Below a regulator's valve, one part must guide the valve's tail, let filtered air up past it and carry the filter. Heights are from the underside of the housing's valve boss.

- Housing: M18 × 1 thread, 9.5 mm deep, with an O-ring recess in its lowest 2 mm.
- Valve: 10.5 mm head, underside 8.5 mm up, to be stopped after 3.5 mm. Its 7.76 mm tail, with an O-ring for an 8 mm bore, ends 1 mm down. A 7 mm return spring stands 11 mm down.
- Swirl ring: 18.3 mm bore, 3 mm thick, clamped against the boss.
- Filter element: 24 mm outside, 18 mm inside, from 5.5 to 27 mm down. A baffle with an M8 × 1.25 thread, 8 mm deep, holds it from below.

The tail's space holds outlet pressure, perhaps zero, with 1.0 MPa round it. Air must flow as freely as through an 8 mm bore. Damp air, 5 to 60 °C; 100,000 a year.

Air has to rise between the valve's well and the housing thread, so the well stands inside a threaded ring on three thin ribs. At its narrowest the gap is about 65 mm², against 50 mm² for an 8 mm bore.

The part is moulded in acetal, which gives the valve's tail a slippery bore. Both threads and the ribs come from the tool.

The well's rim is 5 mm above the boss face and stops the valve after 3.5 mm. Its wall is about 1 mm at the thinnest sealed place, and supply pressure squeezes it at 1.0 × 5 / 1.0 = 5 MPa.

A flange 2.5 mm thick clamps the swirl ring from below and seats the filter element, which a 2 mm spigot centres. Under the well a stud reaches down through the element to the baffle. It is hollow, so its wall is 1.8 to 1.9 mm at the thread's crests and about 1.1 mm under its roots. A 10 mm hexagon on it takes the spanner before the element goes on.

CAD program (FreeCAD, mm):

```python
"""Valve guide. A threaded ring, and on three ribs a well for the poppet that ends in a hexagon and the baffle's stud.
It is tightened to 1.5 N m, the baffle by the fingers.
The underside of the housing's valve boss is at BOSS_Z, 19 mm below the origin"""

import math

import FreeCAD as App
import Part
from FreeCAD import Vector

SEAT_Z = -7
BOSS_Z = -19
GUIDE_M = 18
GUIDE_P = 1
GUIDE_L = 9.5
POPPET_TRAVEL = 3.5
HEAD_T = 2
FACE_T = 1.5
TAIL_D = 8
HEAD_Z = SEAT_Z - FACE_T
WELL_Z = -30
VANE_H = 3
GUIDE_FLANGE = 2.5
GUIDE_AF = 10
ELEMENT_D = 24
ELEMENT_BORE = 18
BAFFLE_Z = -46
BAFFLE_M = 8
BAFFLE_L = 8
ELEMENT_Z, GUIDE_TOP = BOSS_Z - VANE_H - GUIDE_FLANGE, BOSS_Z + GUIDE_L - 1.5 * GUIDE_P


def outline(points, y=0):
    """An upright face through corners (u, v)."""
    corners = [Vector(u, y, v) for u, v in points]
    return Part.Face(Part.makePolygon(corners + corners[:1]))


def mirrored(half):
    """The corners of a shape that is symmetric about its v axis."""
    return [*half, *[(-u, v) for u, v in reversed(half) if u]]


def turned(*profile):
    """Revolves corners (radius, height) about the Z axis."""
    return outline(profile).revolve(Vector(0, 0, 0), Vector(0, 0, 1), 360)


r, flange, stop, end = GUIDE_M / 2, BOSS_Z - VANE_H, HEAD_Z - HEAD_T - POPPET_TRAVEL, BAFFLE_Z - BAFFLE_L + 1
top, foot = GUIDE_TOP, ELEMENT_Z - 2

ring = turned((7.3, top), (r - 0.8, top), (r, top - 0.8), (r, flange), (ELEMENT_D / 2 + 0.2, flange),
              (ELEMENT_D / 2 + 0.1, ELEMENT_Z), (ELEMENT_BORE / 2 - 0.15, ELEMENT_Z), (ELEMENT_BORE / 2 - 0.3, foot), (7.1, foot))
well = turned((TAIL_D / 2 + 0.3, stop), (5, stop), (5.15, foot), (4.9, WELL_Z - 1), (4.2, WELL_Z - 3), (BAFFLE_M / 2, BAFFLE_Z + 1),
              (BAFFLE_M / 2, end), (2.2, end), (1.9, WELL_Z - 2.5), (0, WELL_Z - 2.5), (0, WELL_Z), (TAIL_D / 2 - 0.1, WELL_Z),
              (TAIL_D / 2 + 0.05, stop - 0.8))

rib = outline(mirrored([(0.8, foot), (0.6, stop - 1)]), -4.8).extrude(Vector(0, -2.7, 0))
ribs = [rib.rotated(Vector(0, 0, 0), Vector(0, 0, 1), angle) for angle in (0, 120, 240)]

corner = GUIDE_AF / 2 / math.cos(math.radians(30))
points = [Vector(corner * math.cos(math.radians(a)), corner * math.sin(math.radians(a)), WELL_Z - 10)
          for a in range(30, 390, 60)]
hexagon = Part.Face(Part.makePolygon(points + points[:1])).extrude(Vector(0, 0, 7))
hexagon = hexagon.cut(Part.makeCylinder(BAFFLE_M / 2, 9, Vector(0, 0, WELL_Z - 11)))

result = ring.multiFuse([well, *ribs, hexagon]).removeSplitter()
Part.show(result)
```
